A worker's spare mixers, up to 400 mm long, and hand tools, 5 kg in all, need an open-topped box on a pump cart. It is fixed for good to the cart's top rail.

Measure x from the cart's centre, y outward from the rail's near face and z up from the rail's top. The rail is 32 mm square tube, straight under the box. A 5 mm deck edge stands on it at y −8, and the box's back meets that edge. Two upright 5 mm plates run out from the rail to y 254, level with its top, at x −165 to −160 and −135 to −130.

A flat lid closes the box. Its two hinges have their pin line at y 193.5, z 51.5, and 3.5 mm knuckle radius. Each is held by three 4 mm rivets, at x ±141 and 25 either side, 25 mm below the pin in the middle and 20 mm at the sides. The lid's 1.5 mm hinge leaves lie under the shut lid. Resin splashes are normal. We build 200 a year.

A folded pan suits 200 a year: one laser-cut blank of 2 mm S355, bent up on six sides, welded to rail and plates and then coated. Each corner has a relief, so the folds do not collide.

The box is 466 × 198 × 55 mm outside. That leaves 462 mm inside for the 400 mm mixers. The depth follows from the deck edge behind and the hinge line in front. The two front corners are cut off by 53 mm, which leaves no sharp corners standing out from the cart.

The front wall is 53 mm high, 2 mm lower than the others. The lid's hinge leaves are 1.5 mm thick and pass over it with 0.5 mm to spare, so the lid can lie flat on the other five walls. Six 4.2 mm holes in the front wall take the hinge rivets.

A notch in the back wall, 100 mm wide and 22 mm deep, lets fingers get under the lid's free edge.

The model, in CadQuery:

```python
"""Toolbox. The front wall is lower, to let the hinges pass under the shut lid.

Here y runs from the front wall's outer face back toward the rail: y = 0 is the brief's y 190. x and z are as in the brief.
"""

import math

import cadquery as cq

SEAM = 0.5  # between the folds of a pan
BOX_W = 466
BOX_D = 198
BOX_H = 55
BOX_CHAMFER = 53
BOX_T = 2
FINGER_W, FINGER_D = 100, 44  # a notch in the back wall, to lift the lid by
HINGE_X = 141
LEAF_T = 1.5
KNUCKLE_R = 3.5
HINGE_HOLES = [(-25, 20), (0, 25), (25, 20)]  # along the pin, and away from it
LEAF_HOLES = [(side * HINGE_X + x, reach) for side in (-1, 1) for x, reach in HINGE_HOLES]
UP = cq.Vector(0, 0, 1)


def fold(a, b, height, t, ears=(0, 0)):
    """A square fold, inside radius t, on the edge a-b of a sheet that lies to its left. Ears close a pan's corners."""
    across = cq.Plane(origin=b, xDir=(b - a).cross(UP), normal=a - b)
    length = (b - a).Length
    q = math.sqrt(0.5)
    bend = (
        cq.Workplane(across)
        .moveTo(0, 0)
        .threePointArc((2 * t * q, 2 * t * (1 - q)), (2 * t, 2 * t))
        .lineTo(2 * t, 3 * t)
        .lineTo(t, 3 * t)
        .lineTo(t, 2 * t)
        .threePointArc((t * q, t * (2 - q)), (0, t))
        .close()
        .extrude(length)
    )
    wall = (
        cq.Workplane(across)
        .workplane(offset=-ears[1])
        .moveTo(t, 2.5 * t)
        .rect(t, height - 2.5 * t, centered=False)
        .extrude(length + sum(ears))
    )
    return bend.union(wall)


def pan(outline, heights, t):
    """A sheet folded up along each side of its outline, with a relief at each corner; a height of 0 leaves that side open."""
    corners = [cq.Vector(*p) for p in outline + outline[:1]]
    ways = [(b - a).normalized() for a, b in zip(corners, corners[1:])]
    setbacks = [t * (v - u).Length / (v + u).Length for u, v in zip(ways[-1:] + ways, ways + ways[:1])]
    floor = [p + way * (2 * s) + UP.cross(way) * (2 * t) for p, way, s in zip(corners, ways + ways[:1], setbacks)]
    part = cq.Workplane("XY").polyline([(p.x, p.y) for p in floor[:-1]]).close().extrude(t)
    for k, (height, way) in enumerate(zip(heights, ways)):
        if height:
            ears = [s + (t - SEAM) / 2 for s in setbacks[k:k + 2]]
            part = part.union(fold(floor[k] + way * (t / 2), floor[k + 1] - way * (t / 2), height, t, ears))
    return part


def toolbox_outline():
    x, c = BOX_W / 2, BOX_CHAMFER
    return [(c - x, 0), (x - c, 0), (x, c), (x, BOX_D), (-x, BOX_D), (-x, c)]


hinge_holes = (
    cq.Workplane("XZ")
    .pushPoints([(x, BOX_H - KNUCKLE_R - reach) for x, reach in LEAF_HOLES])
    .circle(4.2 / 2)
    .extrude(-BOX_T)
)
finger_notch = (
    cq.Workplane("XZ", origin=(0, BOX_D, 0))
    .center(0, BOX_H)
    .slot2D(FINGER_W, FINGER_D)
    .extrude(BOX_T)
)

result = (
    pan(toolbox_outline(), [BOX_H - LEAF_T - 0.5] + [BOX_H] * 5, BOX_T)
    .cut(hinge_holes)
    .cut(finger_notch)
)
```
